- Two of these clamp a suction cup holder in a gripper's plate, one on each side.
- Holder: sleeve threaded M14 x 1 over its whole 20.9 mm, with 0.7 mm chamfers at both ends.
- Plate: up to 10 mm thick, with a hole of up to 14.5 mm.
- The nut goes on from the rear, over a hexagon 12.2 mm across corners.
- Tool: 17 mm spanner, up to 6 N m.
- Load from the cup: 113 N along the thread, and shaking from the robot.
- Oil mist, 0 to 60 °C.
- 10,000 a year.

The sleeve has 19.5 mm of full thread. Less the 10 mm plate, that leaves 4.7 mm for each nut. I make it 4 mm high, which gives about three full turns of thread between the countersinks and some room to set the height.

At 6 N m the clamping force is about 6 / (0.2 x 0.014) = 2,100 N, far above the 113 N from the cup. The nut's flat face is 16.6 mm across, round a 15 mm countersink. It bears on 40 mm², so the plate sees about 53 MPa.

It is turned and tapped from 17 mm hexagon bar in free-cutting steel, so the spanner flats need no machining, and zinc plated against rust. Both faces are alike, with 15 degree chamfers outside and a countersink at the thread, so it can go on either way round.

The part in build123d (millimetres):

```python
"""Lock nut."""

import math
from build123d import *

sleeve_d = 14
nut_af, nut_corner_d, nut_h, nut_chamfer_angle, nut_sink_d = 17, 19.4, 4, 15, 15
edge = 0.2


def tan(degrees):
    return math.tan(math.radians(degrees))


nut_face_d = nut_af - 2 * edge
nut_chamfer = (nut_corner_d - nut_face_d) / 2 * tan(nut_chamfer_angle)

sink = (nut_sink_d - sleeve_d) / 2 * tan(30)
with BuildPart() as nut:
    with BuildSketch(Plane.XZ):
        Polygon((nut_sink_d / 2, 0), (nut_face_d / 2, 0), (nut_corner_d / 2, nut_chamfer), (nut_corner_d / 2, nut_h - nut_chamfer),
                (nut_face_d / 2, nut_h), (nut_sink_d / 2, nut_h), (sleeve_d / 2, nut_h - sink), (sleeve_d / 2, sink), align=None)
    revolve(axis=Axis.Z)
    with BuildSketch():
        RegularPolygon(nut_af / 2, 6, major_radius=False)
    extrude(amount=nut_h, mode=Mode.INTERSECT)

result = nut.part
```
